Charging at the dock goes through two copper bars on the robot's tail. Between them and the 3 mm plastic skirt we need a carrier that insulates them and spreads the dock's push.

Datum: the middle between the bars, on the skirt's outer face, which is flat here. The bars are 110 × 18 × 4 mm, level, with their middles 19 mm above and below the datum. Their contact faces must stand 10 mm off the skirt. Each bar is held by M4 screws at ±45 mm, which go on through the skirt. A third M4 screw, 30 mm to one side, carries current through a metal spacer of 8 mm diameter that must touch the bar directly.

Inside, 0.2 mm behind the skirt, two steel guards take the push, one on each side of the datum. Each is a T on its side: a strip 11 mm wide and 60 mm high, from 55 to 66 mm out, and a stem 18 mm high that reaches in from it to 26 mm.

The bars carry 43.2 V and 5 A. The robot may push with 165 N. Indoors, dry, some dust. Quantity: 600 a year.

The bars are 4 mm thick and must end 10 mm out, so the carrier is a flat plate 6 mm thick. Acetal insulates, takes up hardly any water and creeps little under screws. A flat outline with holes is laser cut from sheet, with no tool to pay for.

The plate is 132 × 60 mm with 8 mm corners. It reaches 11 mm past the bars' ends and 2 mm past their long edges, so no part of a bar can touch the skirt. The bars lie 20 mm apart. It also covers the guards, which back 2 × (11 × 60 + 29 × 18) = 2364 mm² of the skirt. At 165 N the pressure on the skirt there is 165/2364 = 0.07 MPa.

Four 4.5 mm holes pass the fixing screws. The two holes for the current-carrying screws are 9 mm, so the 8 mm spacer goes right through and meets the bar. The joint then clamps metal only, and creep in the plastic cannot loosen it.

The part in FreeCAD (millimetres):

```python
"""Contact insulator."""

import FreeCAD as App
import Part
from FreeCAD import Vector

SIDES = (-1, 1)
CLEAR = {3: 3.4, 4: 4.5, 6: 6.6}  # ISO 273 medium


def corners(dx, dy, about=(0, 0)):
    return [(about[0] + i * dx / 2, about[1] + j * dy / 2) for j in SIDES for i in SIDES]


PRONG_X = (26, 66)  # inner and outer edges of the steel guards behind the skirt, from the middle
CONTACT_PITCH = 38
CONTACT_SCREW_X = 45
INSULATOR, INSULATOR_T = (2 * PRONG_X[1], 60), 6  # as wide as the guards; so thick that the 4 mm bars end 10 off the skirt
STUD_X = 30
STUD_HOLE = 9
CONTACT_SCREWS = corners(2 * CONTACT_SCREW_X, CONTACT_PITCH)
CONTACT_STUDS = [(STUD_X, side * CONTACT_PITCH / 2) for side in SIDES]

insulator = Part.makeBox(*INSULATOR, INSULATOR_T, Vector(-INSULATOR[0] / 2, -INSULATOR[1] / 2, 0))
upright = [e for e in insulator.Edges if e.BoundBox.ZLength > INSULATOR_T / 2]
insulator = insulator.makeFillet(8, upright)

holes = [Part.makeCylinder(STUD_HOLE / 2, INSULATOR_T + 2, Vector(x, y, -1)) for x, y in CONTACT_STUDS]
holes += [Part.makeCylinder(CLEAR[4] / 2, INSULATOR_T + 2, Vector(x, y, -1)) for x, y in CONTACT_SCREWS]
insulator = insulator.cut(holes)

result = insulator
Part.show(result)
```
